- Hinge shaft of a stencil clamp. Distances count from its middle.
- Two pairs of 608 bearings, bore 8 mm. The inner rings, 12.5 mm across, start 114 mm out at the near end and 113.5 at the far end.
- Each pair with its spacer takes 32 mm near and 33 mm far. A self-locking M8 nut, 9.2 mm high, clamps it.
- Two clamp arms at ±77 mm, 25 wide with a 10 mm bore, must not turn on the shaft. Each has an M8 set screw, both from the same side.
- A counterweight block in the middle has the same bore. It must turn to any angle when slackened.
- A friction brake grips the surface from 98 to 113 mm with 3 N m.
- All of these are threaded on from the ends.
- 600 a year.

Everything must slide on from the ends, so the middle is the thickest part and the ends step down once.

The ends are 8 mm for the bearings. The middle is 9.96, which gives each inner ring a shoulder of almost 1 mm and stays clear of the outer ring. Strength does not decide it: 3 N m gives 16 × 3000 / (π × 9.96³) = 15 MPa on the round section.

The shoulders lie at 114 and 113.5 mm. At the far end, bearings and nut finish 155.7 mm out, so the shaft ends at 157, 314 overall, with a 1 mm chamfer to start the nuts.

Two flats, about 1 deep and 12 long, stop the arms turning and line them up with each other. The middle stays round, so the counterweight block can be set at any angle.

C45 bright bar is turned and the flats milled. The surface is then ground, because the brake rubs on it and the arms need a close fit.

The model, in build123d:

```python
"""Shaft. z points to the near end."""

from build123d import *

EDGE = 0.5  # usual chamfer
PLAY = 0.04  # running and slip fits, off the shaft
FLAT = 1  # depth of the flats under set screws
POST_Y = 130
BEARING_BORE = 8
BEARING_W = 7
BLOCK_W = 32
BLOCK_LAND = BLOCK_W - 2 * BEARING_W
BEARING_GAPS = (BLOCK_LAND, BLOCK_LAND + 1)
SHAFT_D = 10
SHAFT_L = 314
SHAFT_FLAT_L = 12
SHOULDER_YS = [POST_Y - gap / 2 - BEARING_W for gap in BEARING_GAPS]  # near, far
ARM_Y = 77
SIDES = (-1, 1)
DOWN = (Align.CENTER, Align.CENTER, Align.MAX)


def end_edges(piece):
    levels = piece.edges().group_by(Axis.Z)
    return levels[0] + levels[-1]


near, far = SHOULDER_YS
with BuildPart() as shaft:
    Cylinder(BEARING_BORE / 2, SHAFT_L)
    chamfer(end_edges(shaft), 2 * EDGE)
    with Locations((0, 0, near)):
        Cylinder((SHAFT_D - PLAY) / 2, near + far, align=DOWN)
    with Locations([((FLAT - SHAFT_D) / 2, 0, side * ARM_Y) for side in SIDES]):
        Box(FLAT, SHAFT_D, SHAFT_FLAT_L, mode=Mode.SUBTRACT)  # flats for the arms

result = shaft.part
```
